One outlet port of the booster casing is always unused and needs a closure. It is also taken off to wash the pumping chamber with solvent, so it must reseal time after time.

The port is ISO-F 200. Measured from its face and axis: face 285 across, recess 213 x 4.5 deep, bore 200, twelve M10 threads on a 260 circle, the first at 15 degrees, 20 of thread. The screws are M10 x 35 with 2 mm washers. The seal is a 220 x 5 O-ring, and the casing's face is plain, without a groove.

Inside is vacuum down to 0.05 Pa with dry air, nitrogen or argon; outside is 1 bar. No pipe is attached. Paint may not touch the gas. 200 a year.

With no pipe to weld on and only dry gas inside, mild steel S235 serves and costs less than stainless. The disc is cut from plate, turned and drilled, and painted on the outside only.

It is 285 across and 16 thick, so the M10 x 35 screws enter the casing by 17. A spigot of 212.7, 4 high, centres it in the 213 recess without reaching its floor.

As the casing has no groove, the blank carries it: 6.6 wide and 3.8 deep on a 225 mean diameter. That squeezes the 5 mm cord by 24%. A dish of 218, 1.5 deep, on the outer face ends just inside the groove, so 12.2 of steel remains above the groove. The thinnest place is beside it: 10.7 between the groove's inner corner and the edge of the dish's floor.

Even if the whole plate were that thin and only rested on the screw circle, 1 bar would give 1.24 x 0.1 x 130² / 10.7² = 18 MPa.

The part in build123d (millimetres):

```python
"""Side blank."""

from build123d import *

BREAK = 0.5  # x 45 degrees, on the cut edges that a hand meets
ISO200 = {"od": 285, "circle": 260, "recess": 213, "bore": 200, "ring": 225}  # ISO-F 200, 12 x M10
PORT_SCREWS = 12
PORT_START = 15
SPIGOT_H = 4
SPIGOT_PLAY = 0.3
BLANK_T = 16
BLANK_DISH_D = 218
BLANK_DISH_H = 1.5
RIM_CHAMFER = 1.5
SIDE_BLANK = (ISO200, BLANK_T, 0, BLANK_DISH_D, BLANK_DISH_H)
GROOVE_W = 6.6
GROOVE_H = 3.8


def turned(profile):
    """A solid of revolution about z, from (diameter, z) corners."""
    with BuildPart(mode=Mode.PRIVATE) as p:
        with BuildSketch(Plane.XZ):
            Polygon(*[(d / 2, z) for d, z in profile], align=None)
        revolve(axis=Axis.Z)
    return p.part


def port_plate_section(port, thickness, bore, step_d, step_h):
    """A plate on an ISO-F port: spigot and O-ring groove below, a step above."""
    od, spigot, c = port["od"], port["recess"] - SPIGOT_PLAY, RIM_CHAMFER
    inner, outer = port["ring"] - GROOVE_W, port["ring"] + GROOVE_W
    floor, mouth = thickness - step_h, bore and bore + 2 * BREAK
    return [(bore, BREAK - SPIGOT_H), (mouth, -SPIGOT_H), (spigot - 2 * BREAK, -SPIGOT_H), (spigot, BREAK - SPIGOT_H), (spigot, 0),
            (inner, 0), (inner, GROOVE_H), (outer, GROOVE_H), (outer, 0),
            (od - 2 * c, 0), (od, c), (od, thickness - c), (od - 2 * c, thickness),
            (step_d + 2 * BREAK, thickness), (step_d, thickness - BREAK), (step_d, floor), (mouth, floor), (bore, floor - BREAK)]


def port_plate(port, *sizes):
    with BuildPart() as p:
        add(turned(port_plate_section(port, *sizes)))
        with PolarLocations(port["circle"] / 2, PORT_SCREWS, PORT_START):
            Hole(5.5)
    return p.part


result = port_plate(*SIDE_BLANK)
```
